A hollow sheet-steel column on a picking robot has an upright slot in its front. A dark plate must fill the slot and hold a small camera. With the camera's axis as datum:

* the slot is 36.5 mm wide, with a half-round lower end centred on the camera, and runs up to the column's top, 91 mm above, where a flat steel plate covers the column and juts 3 mm out over its front;
* behind its upper end is a solid aluminium block, its face 2 mm behind the column's outer surface, with two M4 threads 78.5 mm above the camera, 10 mm either side of centre;
* the camera has an M12 barrel with a 17 mm front flange and is clamped by a nut from behind; it weighs 12 g;
* the plate should be removable from the front, with nothing that catches sleeves or totes.

The camera must keep its aim when the robot drives over floor joints. Make 200 a year.

The plate is held at its top only, and the camera hangs 78.5 mm below the screws. It therefore has to be stiff enough by itself to keep the camera's aim. Aluminium 6061-T6, 3 mm thick, does that easily for 12 g. It is laser-cut, tumbled and painted dark.

The plate is 36 mm wide in a slot of 36.5, so an even gap of about 0.25 mm shows along each side. Its lower end is a half circle round the camera. Lying on the block's face, it stands 1 mm proud of the column.

At the top the gap is 0.5 mm: the dark plate ends 90.5 mm above the camera. At the full 91 mm it would touch the steel plate over the column, and its paint, or a cut 0.1 mm oversize, would keep the countersunk screws from centring it.

The 3 mm also hides the screws. An M4 countersink is about 2.2 mm deep, so the heads sit flush and some straight hole remains beneath. The camera's hole is 12.3 mm, and its flange covers the edge. Two screws from the front free the plate, with the camera on it.

The model, in build123d:

```python
"""Column window. A dark plate that fills the column's slot and carries the camera; screwed to the block behind the slot's upper end."""

from build123d import *

SIDES = (-1, 1)
CLEAR = {3: 3.4, 4: 4.5, 5: 5.5, 6: 6.6, 8: 9, 10: 11}  # clearance holes, ISO 273
SINK = 2.24  # countersunk head over its thread, ISO 10642
PAD = 8
PLUG_H = 25
WINDOW_SCREW_Y = 10
SLOT_W, SLOT_EYE_Z, WINDOW_T, LENS_D = 36, 847, 3, 12
WINDOW_GAP = 0.5  # under the steel plate over the column: room for paint and cut
SHELF_TOP = 975
SHELF_WALL = 4
SPINE = 25
SPINE_Z = SHELF_TOP - SHELF_WALL - SPINE
HEAD_Z = SPINE_Z - PAD
CUT = Mode.SUBTRACT


def holes(points, d):
    """Round holes in the sketch in hand."""
    with Locations(*points):
        Circle(d / 2, mode=CUT)


def countersinks(points, z, thread):
    """Holes for countersunk screws, downward from height z in the part in hand."""
    with Locations(*[(x, y, z) for x, y in points]):
        CounterSinkHole(CLEAR[thread] / 2, SINK * thread / 2, counter_sink_angle=90)


WINDOW_SCREWS = [(s * WINDOW_SCREW_Y, HEAD_Z - SLOT_EYE_Z - PLUG_H / 2) for s in SIDES]

with BuildPart() as window:
    with BuildSketch():
        Rectangle(SLOT_W, HEAD_Z - SLOT_EYE_Z - WINDOW_GAP, align=(Align.CENTER, Align.MIN))
        Circle(SLOT_W / 2)
        holes([(0, 0)], LENS_D + 0.3)
    extrude(amount=WINDOW_T)
    countersinks(WINDOW_SCREWS, WINDOW_T, 4)

result = window.part
```
